This part carries the free side of a robot's waist, opposite the servo that bows the torso. From the bow axis, the turntable it stands on lies 58 mm below, with M4 clearance holes 20 mm to each side, 45.5 mm from the robot's middle. Sideways from the robot's middle, the servo's body ends at 40 mm and the swinging chest plate, 5 mm thick, begins at 52 mm; a 25 × 37 × 7 ball bearing on the chest's axle sits between 43 and 50 mm. The servo alone locates the chest sideways, so the bearing must be free to shift and must slide out by hand. The chest plate has a 6.5 mm wide arc slot, 27 mm from the axis, for a 6 mm stop pin directly below the axis. The bearing carries about 45 N in use, and also the pin's reaction at the stop, which must take the servo's peak of 31 N m. Twenty a year, indoors.

Between servo and chest plate there are 12 mm. A 9 mm plate leaves 1 mm on one side and 2 on the other. It is milled from 6061-T6, because the bearing's seat must be bored true to the foot.

The seat is 37.01 mm across, a slip fit, and 7.5 mm deep for a 7 mm ring, which leaves 0.5 mm of float. A shoulder of 1.5 mm with a 34 mm bore remains behind it.

The stop sets the load: 31 N m at 27 mm is 1,150 N on the pin, 4.5 mm outside the cheek's face. In the 9 mm long hole this gives a mean pressure of 21 MPa and, with the lever, a peak of about 150 MPa, against a yield of about 275. The hole is 5.97 mm, so the pin is pressed in.

The plate is 76 mm wide at the axis and narrows to 58 mm at the foot, where two M4 threads go 14 mm deep.

CAD program (CadQuery, mm):

```python
"""Idler cheek."""

import cadquery as cq

LEAD_IN = 0.4
SNUG = 0.01
PRESS = 0.03
WAIST_Z = 648
B6805 = dict(bore=25, outside=37, wide=7, inner=28.8)  # inner: the outside of the inner ring
SHOULDER_STEP = 3  # by how much the bore behind a bearing is smaller
PLATE_T = 5
TABLE_Z = 585
PITCH_SERVO = (70, 81)
CHEEK_T = 9
CHEEK_FEET = 40
STOP_R = 27
STOP_PIN = 6
IDLER_FLOAT = 0.5  # the pitch servo's output bearing locates the chest; the 6805 opposite floats in an H7 seat that is so much deeper

TABLE_TOP = TABLE_Z + PLATE_T


def cheek():
    """About the bow axis, with y up and z outward; z = 0 is the face toward the servo, 41 from the robot's middle. It stands on the turntable."""
    foot, radius = TABLE_TOP - WAIST_Z, PITCH_SERVO[0] / 2 + 3
    leg = (
        cq.Workplane("XY")
        .polyline([(-radius, 0), (-29, foot), (29, foot), (radius, 0)])
        .close()
        .extrude(CHEEK_T)
    )
    foot_holes = (
        cq.Workplane("XZ", origin=(0, foot, 0))
        .pushPoints([(s * CHEEK_FEET / 2, CHEEK_T / 2) for s in (-1, 1)])
        .circle(4 / 2)
        .extrude(-14)
    )
    return cq.Workplane("XY").circle(radius).extrude(CHEEK_T).union(leg).cut(foot_holes)


part = (
    cheek()
    .faces(">Z")
    .workplane(origin=(0, 0, 0))
    .cboreHole(B6805["outside"] - SHOULDER_STEP, B6805["outside"] + SNUG, B6805["wide"] + IDLER_FLOAT)
)
part = part.faces(">Z").edges("%CIRCLE").edges(cq.selectors.RadiusNthSelector(0)).chamfer(LEAD_IN)
part = part.faces(">Z").workplane(origin=(0, 0, 0)).pushPoints([(0, -STOP_R)]).hole(STOP_PIN - PRESS)

result = part
```
